Two tools on a food machine are rocked by cams below its deck. Each needs a lever that turns the cam's lift into a longer stroke at a link. All positions are from the pivot axis, on one straight line.

- Pivot: a bronze bush, 24 mm outside, pressed in.
- Cam roller: centre 110 mm above the pivot; 22 mm in diameter, on an M10 stud 10 mm long.
- Link: ball joint on an M6 screw, 226 mm above the pivot.
- Return spring: hooked on an M6 screw 85 mm below the pivot, pulling up to 175 N across the lever.
- Roller, link and spring all sit on the same face.
- The link carries up to about 65 N either way. The lever swings less than 4° each side, 43 times a minute.
- Enclosed space with some damp. Quantity: 120 a year.

All three attachments lie on one face and one line, so a flat plate does the whole job. It is cut by laser from 10 mm S235 and zinc plated against the damp; the threads and the bush's hole are finished in a jig.

The outline follows the bending moment. It is 48 mm across at the pivot, tapering to a 13 mm radius around the link and an 8 mm radius at the spring. At the pivot, beside the 24 mm hole, the spring's 175 N × 85 mm = 14.9 N m gives only 4 to 5 N/mm².

Strength therefore doesn't set the thickness. The roller's stud does: 10 mm of plate takes the whole of its 10 mm thread, with no boss to weld on. The same thickness gives the M6 screws ample thread and the bush a firm seat.

The model, in build123d:

```python
"""Link lever. Drawn at mid stroke, with the pivot's axis on z: the arm for roller and link along y, the spring's tail against it."""

import math
from build123d import *

PIVOT_Y = 625
PIVOT_Z = 370
LEVER_T = 10
ROLLER_ARM = 110
TAIL_ARM = 85
LINK_ARM = 226
LEVER_BUSH_D = 24
FORK_ROLLER_D = 19
POST_Y = 285
CUTTER_POST_Y = 466
RAM_Z = 850
MOUTH_ROD_Z = 820
ARM = {"press": LINK_ARM, "transfer": LINK_ARM, "cutter": PIVOT_Y - CUTTER_POST_Y, "ram": RAM_Z - PIVOT_Z, "mouth": MOUTH_ROD_Z - PIVOT_Z,
       "upper claw": PIVOT_Y - POST_Y, "lower claw": PIVOT_Y - POST_Y, "opener": PIVOT_Y - POST_Y}
X, Y, Z = Vector(1, 0, 0), Vector(0, 1, 0), Vector(0, 0, 1)
ADD = Mode.ADD
CUT = Mode.SUBTRACT


def disc(d, centre=(0, 0)):
    return Pos(*centre) * Face(Wire.make_circle(d / 2))


def link(p, r, q, s):
    """The sketch round two circles, of radius r at p and s at q: a lever's arm or a slot."""
    p, q = Vector(*p), Vector(*q)
    along = (q - p).normalized()
    sine = (r - s) / (q - p).length
    left, right = (along * sine + Z.cross(along) * (side * math.sqrt(1 - sine ** 2)) for side in (1, -1))
    return Face(Wire([Edge.make_line(p + left * r, q + left * s), Edge.make_three_point_arc(q + left * s, q + along * s, q + right * s),
                      Edge.make_line(q + right * s, p + right * r), Edge.make_three_point_arc(p + right * r, p - along * r, p + left * r)]))


def slab(axis, sketch, start, end, mode=ADD):
    """Extrudes a sketch along "x" (drawn in y, z), "y" (in x, z) or "z" (in x, y)."""
    plane, way = {"x": (Plane.YZ, X), "y": (Plane.XZ, Y), "z": (Plane.XY, Z)}[axis]
    add(Solid.extrude(Pos(way * start) * (plane * sketch), way * (end - start)), mode=mode)


def drill(axis, d, centres, start, end, mode=CUT):
    """Plain holes along an axis; with ADD, round bosses."""
    plane, way = {"x": (Plane.YZ, X), "y": (Plane.XZ, Y), "z": (Plane.XY, Z)}[axis]
    add([Solid.extrude(Pos(way * start) * (plane * disc(d, c)), way * (end - start)) for c in centres], mode=mode)


def round_bar(d, z0, z1, mode=ADD):
    drill("z", d, [(0, 0)], z0, z1, mode)


LIFTS = ("upper claw", "lower claw", "opener", "cutter")
ROCKERS = ("press", "transfer")
tool = "press"

hub, boss, tip, arm, half = 24, 15, 13 if tool in ROCKERS else 17, ARM[tool], LEVER_T / 2
way = Vector(-1, 0) if tool in LIFTS else Vector(0, 1)
end, slot = (arm + 7, FORK_ROLLER_D / 2 + 0.3) if tool == "ram" else (arm + 1, FORK_ROLLER_D / 2 + 0.1)
with BuildPart() as part:
    slab("z", link((0, 0), hub, (0, -TAIL_ARM), 8), -half, half)
    slab("z", link((0, 0), hub, tuple(way * end)[:2], tip), -half, half)
    if tool in LIFTS:
        slab("z", link((0, 0), hub, (0, ROLLER_ARM), boss), -half, half)
        fillet([e for e in part.edges().filter_by(Axis.Z) if -40 < e.center().X < -10 and 10 < abs(e.center().Y) < 40], 12)
    round_bar(LEVER_BUSH_D, -half, half, CUT)
    drill("z", 10, [(0, ROLLER_ARM)], -half, half)
    drill("z", 6, [(0, -TAIL_ARM)], -half, half)
    if tool in ROCKERS:
        drill("z", 6, [(0, arm)], -half, half)
    else:
        slab("z", link(tuple(way * (arm - 1))[:2], slot, tuple(way * end)[:2], slot), -half, half, CUT)

result = part.part
```
